Each digit of a prosthetic hand has a middle joint, where the tip piece's two cheeks straddle a tongue on the finger tube. A pair of these pieces, one from each side, forms the hinge.

- Tongue: nylon, 11.5 mm wide, with a 3 mm cross hole and a slot 5.7 mm wide in its middle. The middle 3.4 mm must stay clear for a spring, which crosses there in a bent joint.
- Cheeks: nylon, 11.75 mm apart and 14.6 mm over their outsides, bored 4.55 mm, the outer 0.4 mm countersunk.
- In a finger the joint turns through about 113°, thousands of times a month, without oil.
- In a pinch a belt presses the joint with 100 N, shared by the pair.
- Nothing may stand out at the sides, where a glove slides over.
- 4,000 a year.

A through pin would cross the spring's space, so the hinge is two short buttons. The cheeks are nylon and run dry, and acetal slides well on nylon. Each button is turned from rod in one piece, with no mould to pay for.

The head is the bearing: 4.4 mm across in the 4.55 mm bore. It is 1.55 mm high, which is half the difference between 14.6 and 11.5 mm, so it ends flush with the cheek. The cheek bears on about 1 mm of it below the countersink. With 50 N on each, the pressure is about 50 / (4.4 × 1.0) = 11 MPa.

The shank is 3.08 mm across for a 3 mm hole, a press fit that keeps the button still in the tongue while the cheek turns on its head. It is 3.9 mm long, of which 2.9 mm sits in nylon, and ends 1.85 mm from the middle, outside the clear space. A taper at its tip starts it in the hole, and a 0.3 mm chamfer breaks the head's edge.

CAD program (CadQuery, mm):

```python
"""Pivot button."""

import cadquery as cq

TONGUE_W = 11.5
CLEVIS_W = 14.6
BUTTON_D, BUTTON_SHANK_D, BUTTON_SHANK_L = 4.4, 3, 3.9

BUTTON_H, BUTTON_R = (CLEVIS_W - TONGUE_W) / 2, BUTTON_SHANK_D / 2 + 0.04
BUTTON_PROFILE = [
    (BUTTON_R - 0.3, -BUTTON_SHANK_L),
    (BUTTON_R, 0.6 - BUTTON_SHANK_L),
    (BUTTON_R, 0),
    (BUTTON_D / 2, 0),
    (BUTTON_D / 2, BUTTON_H - 0.3),
    (BUTTON_D / 2 - 0.3, BUTTON_H),
]


def make_pivot_button():
    return (
        cq.Workplane("XZ")
        .polyline([(0, -BUTTON_SHANK_L), *BUTTON_PROFILE, (0, BUTTON_H)])
        .close()
        .revolve(360, (0, 0, 0), (0, 1, 0))
    )


result = make_pivot_button()
```
